In a quadcopter's outrunner motor, this part carries the ring of magnets round the stator and drives the propeller. Heights are from the motor's mounting face.

- Steel magnet ring: 26.4 mm outside, heights 4.5 to 12.9, bonded in.
- Coils: up to height 14.2, out to radius 10.1.
- Motor feet: up to height 3, out to radius 11.
- Shaft: 5.03 mm seat for a press fit. Its collar, 7.5 mm across, meets this part at height 14.6.
- Propeller: sits at height 17.5, clamped with 800 N. Its blades pass just above that level.
- Torque peaks at 0.19 N m; free speed on a full pack is 51,700 rpm.
- The coils need cooling air.
- Mass here slows every change of speed.
- 4,800 a year, used outdoors.

At up to 51,700 rpm everything must run true, so the bell is turned from 7075-T6 bar. Its top is then milled open, and the part is tumbled and anodised.

The steel ring holds the magnets against centrifugal force, so the aluminium round it needs only 0.78 mm of wall, at 28 mm outside. The bore is 26.44 mm, which leaves room for adhesive. A lip of 23.4 mm stops the ring at height 12.9.

The ceiling lies at 14.6, 0.4 mm above the coils. The hub there is 2.9 mm thick, with a 5 mm bore that grips the shaft by 0.03 mm. The propeller's clamping force passes straight through it to the collar, not through the spokes.

Five forked spokes join hub and rim, each prong 1.3 mm wide, and the windows between them let air through the coils. At radius 6 mm, 0.19 N m is only 32 N shared among them. Window corners have a 1.1 mm radius against cracks.

CAD program (build123d, mm):

```python
"""Bell."""

from build123d import *

STATOR_H = 7
STATOR_Z = 5.9
BOND = 0.04
RING_OD = 26.4
RING_Z = 4.5
RING_H = STATOR_Z + STATOR_H - RING_Z
BELL_D, BELL_Z, BELL_RIM_Z, BELL_HUB_D, BELL_TOP = 28, 4.3, 15.2, 11, 17.5
BELL_CONE_D, BELL_CONE_Z, BELL_EDGE = 13, 17, 1
BELL_CEILING, BELL_COVE_D = 14.6, 21
LIP_D, LIP_H = 23.4, 0.8  # ring and magnets stop on a lip under the bell's windows
VENT_Z = RING_Z + RING_H + LIP_H
VENT_ID, VENT_OD, FORKS, SPOKE_W, VENT_R = 12, 24.4, 5, 1.3, 1.1
PROP_SHAFT_D = 5
EDGE = 0.3


def turned(points):
    """A profile of radius and height, to be revolved about z."""
    with BuildSketch(Plane.XZ, mode=Mode.PRIVATE) as profile:
        Polygon(*points, align=None)
    return profile.sketch


BELL_OUTSIDE = [(BELL_HUB_D / 2, BELL_TOP), (BELL_CONE_D / 2, BELL_CONE_Z), (BELL_D / 2 - BELL_EDGE, BELL_RIM_Z), (BELL_D / 2, BELL_RIM_Z - BELL_EDGE),
                (BELL_D / 2, BELL_Z + 2 * BELL_EDGE), (BELL_D / 2 - EDGE, BELL_Z)]
BELL_INSIDE = [((RING_OD + BOND) / 2, BELL_Z), ((RING_OD + BOND) / 2, RING_Z + RING_H), (LIP_D / 2, RING_Z + RING_H), (LIP_D / 2, BELL_CEILING - 0.6),
               (BELL_COVE_D / 2, BELL_CEILING), (PROP_SHAFT_D / 2 + EDGE, BELL_CEILING), (PROP_SHAFT_D / 2, BELL_CEILING + EDGE)]


def bell_vents():
    """The windows that five forked spokes leave in the bell's top."""
    fork, rim = Vector(VENT_ID / 2 - 0.5, 0), Vector(VENT_OD / 2, 0)
    with BuildSketch(mode=Mode.PRIVATE) as vents:
        Circle(VENT_OD / 2)
        Circle(VENT_ID / 2, mode=Mode.SUBTRACT)
        for way in (-1, 1):
            end = rim.rotate(Axis.Z, way * 90 / FORKS)
            with PolarLocations(0, FORKS):
                SlotCenterPoint(end, fork, SPOKE_W, mode=Mode.SUBTRACT)
        fillet([v for v in vents.vertices() if is_corner(vents.sketch, v)], VENT_R)
    return vents.sketch


def is_corner(sketch, vertex):
    ways = [e.tangent_at(Vector(vertex)) for e in sketch.edges() if any(v.distance_to(vertex) < 1e-6 for v in e.vertices())]
    return abs(ways[0].dot(ways[-1])) < 0.99


with BuildPart() as bell:
    revolve(turned([(PROP_SHAFT_D / 2, BELL_TOP), *BELL_OUTSIDE, *BELL_INSIDE]), Axis.Z)
    extrude(Pos(0, 0, VENT_Z) * bell_vents(), BELL_TOP, dir=(0, 0, 1), mode=Mode.SUBTRACT)

result = bell.part
```
